Beside the snout of a black, furry toy spider stands a feeler that arches forward and down; it doesn't move, but children will tug it and parcels will squash it. It sits on a level peg that sticks out sideways from the hard ABS head, 11.5 mm above the floor, 5 mm across, with a flat on top 1.8 mm from the axis. Taking a point on the peg's axis 1.5 mm inboard of its end as the datum, the front leg sweeps past at 8 mm, the snout ends 17.5 mm further forward, and the feeler should reach well beyond it without touching the floor; 50,000 left-hand ones are needed a year.

A feeler that sticks out this far has to bend rather than break, so I mould it in a TPE of 40 Shore D, without plasticiser because it lies against ABS, and flock it.

The root is a ball of 6.2 mm radius about the datum. That leaves nearly 2 mm to the passing leg and up to 3.6 mm of material round the socket, thinning toward its mouth. From there the limb rises 20 mm, runs forward and dips to a blunt tip 47 mm ahead, about 30 mm beyond the snout. It tapers from 10.6 to 6.8 mm.

The socket follows the peg and its flat with 0.06 mm a side for glue, and ends where the peg ends, so the arch can't be glued on at a wrong angle. About 7 mm of its length grips. Cyanoacrylate holds TPE only over a polyolefin primer, so the socket is primed first and kept free of flock.

The model, in OpenSCAD:

```openscad
// Left palp.

$fn = 96;
eps = 0.01;

GLUE_GAP = 0.06;
FOOT_EDGE = 2.4;
PALP_PEG = [5, 1.8];
PEG_L = 8.5;
PALP_BALL = 6.2;
PALP = [[0, 0], [8, 13], [30, 21], [47, 4]];  // forward, up
PALP_SEAT = 1.5;  // the socket's floor lies this far past the middle of the ball
PALP_BENDS = [9, 7];
PALP_SPLAY = 0.1;
PALP_LEAN = -0.3;
PALP_GIRTH = [[0, 5.3], [0.4, 4.3], [1, 3.4]];  // share of the length, radius

function unit(v) = v / norm(v);

// A tapered run up the z axis; its ends reach a little into the bends.
module straight(length, r0, r1) {
    rotate_extrude()
        polygon([[0, -eps], [r0, -eps], [r0, 0], [r1, length], [r1, length + eps], [0, length + eps]]);
}

// The last run, with its end rounded.
module tip(length, r0, r1, edge) {
    taper = atan((r0 - r1) / length);
    middle = r1 - edge * (1 - sin(taper)) / cos(taper);
    steps = 24;
    rotate_extrude()
        polygon([
            [0, -eps], [r0, -eps], [r0, 0],
            for (i = [0 : steps])
                let (a = taper + (90 - taper) * i / steps)
                [middle + edge * cos(a), length - edge + edge * sin(a)],
            [0, length]
        ]);
}

// A bend from z towards x; the children carry on from its end.
module bend(radius, turn, r) {
    translate([radius, 0, 0]) {
        rotate([90, 0, 180])
            rotate_extrude(angle = turn)
                translate([radius, 0])
                    circle(r);
        rotate([0, turn, 0])
            translate([-radius, 0, 0])
                children();
    }
}

// A round limb along a centre line: it tapers between the bends, and ends blunt.
module limb(corners, bends, girth) {
    runs = [for (i = [0 : 2]) corners[i + 1] - corners[i]];
    dirs = [for (run = runs) unit(run)];
    turns = [for (i = [0 : 1]) acos(dirs[i] * dirs[i + 1])];
    backs = [for (i = [0 : 1]) bends[i] * tan(turns[i] / 2)];
    arcs = [for (i = [0 : 1]) bends[i] * turns[i] * PI / 180];

    l0 = norm(runs[0]) - backs[0];
    l1 = norm(runs[1]) - backs[0] - backs[1];
    l2 = norm(runs[2]) - backs[1];
    total = l0 + arcs[0] + l1 + arcs[1] + l2;

    // the girth at the middle of each bend
    r0 = lookup(0, girth);
    r1 = lookup((l0 + arcs[0] / 2) / total, girth);
    r2 = lookup((l0 + arcs[0] + l1 + arcs[1] / 2) / total, girth);
    r3 = lookup(1, girth);

    // z along the first run, x towards the inside of the bends
    z = dirs[0];
    y = unit(cross(dirs[0], dirs[1]));
    x = cross(y, z);

    multmatrix([
        [x[0], y[0], z[0], corners[0][0]],
        [x[1], y[1], z[1], corners[0][1]],
        [x[2], y[2], z[2], corners[0][2]],
        [0, 0, 0, 1]
    ]) {
        straight(l0, r0, r1);
        translate([0, 0, l0])
            bend(bends[0], turns[0], r1) {
                straight(l1, r1, r2);
                translate([0, 0, l1])
                    bend(bends[1], turns[1], r2)
                        tip(l2, r2, r3, FOOT_EDGE);
            }
    }
}

// The keyed peg, grown by "more" all round to cut its socket; the flat faces x.
module peg(size, length, more = 0) {
    d = size[0];
    flat = size[1];
    linear_extrude(length)
        difference() {
            circle(d / 2 + more);
            translate([flat + more, -d])
                square([d, 2 * d]);
        }
}

// The origin is the middle of the root ball.
module palp() {
    line = [for (p = PALP) [PALP_SPLAY * p[0] + PALP_LEAN * p[1], -p[0], p[1]]];
    difference() {
        union() {
            rotate([0, 90, 0])
                sphere(PALP_BALL);
            limb(line, PALP_BENDS, PALP_GIRTH);
        }
        translate([PALP_SEAT, 0, 0])
            rotate([0, -90, 0])
                peg(PALP_PEG, PEG_L, GLUE_GAP);
    }
}

palp();
```
